- Joins one bellows suction cup to a gripper's floor plate and passes its air. Four per tool, 4,000 a year.
- Datum: the plane where the cup's top face ends, z up.
- Plate: underside at z = 8.5 mm, with a G1/8 port threaded 7.4 mm deep and a floor 8.8 mm up.
- A nitrile washer, 21 x 9.5 x 3 mm, seals under the plate and should be squeezed to 2.5 mm.
- A felt filter, 9 mm across and 4 mm thick, lies on the port's floor and must be held there.
- Cup: the neck's bore is 13.6 mm for the first 5.5 mm down, then widens to 23.2 mm. It is pushed on by hand and must not pull off.
- Pull: 39 N, from 8 kg at 2 g over four cups.
- Next fitting 50 mm away; changed with a spanner.

Filters are changed from below, so this piece comes out often and needs good spanner flats. I turn it from 27 mm hexagon bar in 6061-T6. The flats are then already there, and they leave room for a rim round the 21 mm washer. The washer's seat is 6 mm up, which with the squeezed washer fills the 8.5 mm. On a plain flat seat a spanner can easily crush the washer further: G1/8 climbs 0.907 mm a turn, so the 0.5 mm squeeze takes only 0.5/0.907 = 0.55 turn. The hexagon therefore goes on up round the washer as a rim 2.5 mm high, which meets the plate and stops the squeeze there.

The rim's bore is 23 mm, since squeezed rubber spreads: the washer's 826 mm³ has 896 mm³ to lie in. That leaves a wall of 2 mm at the flats, where 24 mm bar would leave 0.5 mm. The hexagon is 31.2 mm across its corners, 18.8 mm clear of the next one.

The stud is 8.5 mm long and reaches 6 mm into the plate. That leaves 2.8 mm for the 4 mm filter, so the stud's end clamps it.

Below, a 14 mm stem stretches the 13.6 mm neck slightly. An 18 mm barb, 3 mm long, sits in the wider part and catches behind the neck. Its lower end tapers so the rubber slides on.

The air bore is 5 mm. The weakest section is the 8.2 mm thread relief, with 33 mm² left: 39/33 = 1.2 MPa. Tightening loads it more than lifting does, so tighten to 5 N·m, which seats the rim on the plate. That pulls with at most about 5/(0.2 x 0.0097) = 2.6 kN, or 79 MPa, and 6061-T6 yields at about 240 MPa.

The part in build123d (millimetres):

```python
"""Cup fitting. The hexagon's underside is z = 0; the stud is G1/8."""

from build123d import *

PORT_D = 9.728
HEX_AF = 27
HEX_H = 6  # up to the washer's seat
RIM_H, RIM_BORE = 2.5, 23  # the rim round the washer meets the plate, and sets the squeeze
HEX_CORNER, HEX_DROP = 15.7, 0.7  # the chamfer on both faces
STEM_D, STEM_L, BARB_D, BARB_L = 14, 5.5, 18, 3
STUD_L, RELIEF_D, RELIEF_L, FITTING_BORE = 8.5, 8.2, 2, 5


def turned(points):
    """The half section of a round piece, as (radius, height)."""
    with BuildSketch(Plane.XZ) as sketch:
        Polygon(*points, align=None)
    return sketch.sketch


def hexagon(across_flats, z=0):
    with BuildSketch(Plane.XY.offset(z)) as sketch:
        RegularPolygon(across_flats / 2, 6, major_radius=False)
    return sketch.sketch


top, tip = HEX_H + RIM_H, HEX_H + STUD_L
with BuildPart() as fitting:
    extrude(hexagon(HEX_AF), top)
    revolve(turned([(0, 0), (HEX_AF / 2, 0), (HEX_CORNER, HEX_DROP), (HEX_CORNER, top - HEX_DROP), (HEX_AF / 2, top),
                    (RIM_BORE / 2, top), (RIM_BORE / 2, HEX_H), (0, HEX_H)]), mode=Mode.INTERSECT)
    revolve(turned([(0, HEX_H), (RELIEF_D / 2, HEX_H), (RELIEF_D / 2, HEX_H + RELIEF_L), (PORT_D / 2, HEX_H + RELIEF_L), (PORT_D / 2, tip - 0.7), (PORT_D / 2 - 0.7, tip), (0, tip)]))
    revolve(turned([(0, 0), (0, -STEM_L - BARB_L), (STEM_D / 2 - 0.5, -STEM_L - BARB_L), (BARB_D / 2, -STEM_L - 0.5), (BARB_D / 2, -STEM_L), (STEM_D / 2, -STEM_L), (STEM_D / 2, 0)]))
    Hole(FITTING_BORE / 2)

result = fitting.part
```
